This sheet makes up the rotor core that carries the magnets of a servo motor. A core is 106 mm long and uses 212 sheets, or 424,000 a year.

From the axis outward: the shaft's seat is 36 mm across. Two keys in one line, 4 mm wide and 40 mm long, rise to 19.5 mm from the axis. Eight magnets stand round the core, with an inside radius of 31 mm, each 40° wide. They are glued on and need to be kept in place sideways.

There are four rows of magnets along the core, each turned 3.75° from the last to reduce cogging. The keys stay in line. Peak torque is 91 N m. Sheets must hold together as four separate packs before they go on the shaft. I want one die, not four.

One sheet can serve all four rows if it has four keyways, each 93.75° from the last. A pack is turned to its next keyway: the 90° disappear in the eight-fold pattern of the magnets, and the 3.75° remain. The price is three empty notches, which leave the rotor to be balanced.

The sheet is M400-50A, 0.5 mm thick, stamped in a progressive die from strip with bonding varnish, so that a pack is baked solid without welds.

The outside is 62 mm. Neighbouring magnets leave 5° between them, 2.7 mm at that radius, and a nib 2.6 mm wide and 1 mm high fills the gap and locates both. The bore is 36.06 mm, to slide on the shaft. Keyways are 4.04 mm wide. Under peak torque their flanks see about 53 MPa.

The model, in build123d:

```python
"""Rotor lamination."""

from build123d import *

SHEET_T = 0.5
SLOTS = 24
SLOT_PITCH = 360 / SLOTS
CORE_SEAT_D = 36
CORE_KEY, CORE_KEY_DEPTH = (4, 4, 40), 2.5  # light keys, since each pack's other keyways stay empty and the rotor must balance
CORE_D = 62
CORE_PLAY = 0.06
MAGNET_ARC = 40
POLES = 8
ROWS = 4
NIB_W, NIB_H, NIB_R = 2.6, 1, 0.3  # between the magnets
NIB_ANGLE = (MAGNET_ARC + 360 / POLES) / 2
ROW_SKEW = SLOT_PITCH / ROWS
ROW_TURN = 360 / ROWS + ROW_SKEW  # each row's pack sits on its key by another of its keyways


def core_keyway():
    """Width of the notch in a rotor lamination, and its height over the axis."""
    return CORE_KEY[0] + 0.04, CORE_SEAT_D / 2 - CORE_KEY_DEPTH + CORE_KEY[1] + 0.3


with BuildPart() as lamination:
    with BuildSketch() as sheet:
        Circle(CORE_D / 2)
        with PolarLocations(CORE_D / 2, POLES, NIB_ANGLE):
            Rectangle(2 * NIB_H, NIB_W)
        fillet(sheet.vertices(), NIB_R)
        Circle((CORE_SEAT_D + CORE_PLAY) / 2, mode=Mode.SUBTRACT)
        with Locations(*[Rot(0, 0, -row * ROW_TURN) for row in range(ROWS)]):
            RectangleRounded(*core_keyway(), 0.3, align=(Align.CENTER, Align.MIN), mode=Mode.SUBTRACT)
    extrude(amount=SHEET_T)

result = lamination.part
```
